Please design the front lid of a slide-in battery pack. The pack's case is an aluminium tube, 84 x 48 mm outside with 3 mm corner radii, tapped M3 at x = ±37.5, y = ±19.5 from its centre.

A two-pole connector sits on the lid's outside, centred on x = 0, y = 10. Its tail, 18 x 8 mm, passes through to the cells. Its flange is 36 x 13 mm and 3 mm thick, with M3 clearance holes at x = ±14.5. Rubber feet 10 mm across are stuck on at x = ±27, y = 10, and take the push of the 2.2 kg pack when the machine is jolted. Behind the lid a foam pad presses on the cells.

The pack slides into a hull through an opening little larger than the case, so nothing may stand out past the case. The connector must come off from outside. 1,000 a year.

A flat plate does everything here, so the lid is laser-cut from 3 mm 5052-H32 and powder-coated black. Its outline lies 0.3 mm inside the case's all round, at 83.4 x 47.4 mm with 2.7 mm corners. The case's own outline, 84 x 48 mm with 3 mm corners, would be too big: the powder adds about 0.1 mm to each edge, which would then stand out past the case by that much, or more if the screws pull the lid off centre, and could catch as the pack slides in. Of the 0.3 mm, the powder leaves 0.2 mm for a lid that sits off centre.

The thickness comes from the connector's two screws. They have to be undone from outside, where no nut can be held, so they run in M3 threads in the lid itself; 3 mm gives six turns of thread. The same thickness takes the countersinks of the four case screws, whose heads end flush.

The opening for the connector's tail is cut 18.4 x 8.4 mm, 0.2 mm clear all round, of which the powder leaves 0.1 mm, and the flange covers it. The places for the rubber feet stay plain, since glue needs only a flat face.

The model, in build123d:

```python
"""Battery front."""

from build123d import *

CASE_W = 84
CASE_H = 48
LID_T = 3
LID_INSET = 0.3  # inside the case's outline: room for the powder, and for a lid that sits off centre
CASE_PORTS = [(a * 37.5, b * 19.5) for a in (1, -1) for b in (1, -1)]
BUMPER_Z = 10
CONTACT_TAIL = (18, 8)
CONTACT_SCREW_X = 14.5
CONTACT_SCREWS = [(-CONTACT_SCREW_X, BUMPER_Z), (CONTACT_SCREW_X, BUMPER_Z)]
contact = True

with BuildPart() as part:
    with BuildSketch():
        RectangleRounded(CASE_W - 2 * LID_INSET, CASE_H - 2 * LID_INSET, 3 - LID_INSET)
        if contact:
            with Locations((0, BUMPER_Z)):
                RectangleRounded(CONTACT_TAIL[0] + 0.4, CONTACT_TAIL[1] + 0.4, 1, mode=Mode.SUBTRACT)
            with Locations(*CONTACT_SCREWS):  # M3
                Circle(1.5, mode=Mode.SUBTRACT)
    extrude(amount=LID_T)
    with Locations(*[(x, y, LID_T) for x, y in CASE_PORTS]):
        CounterSinkHole(1.7, 3.4, counter_sink_angle=90)

result = part.part
```
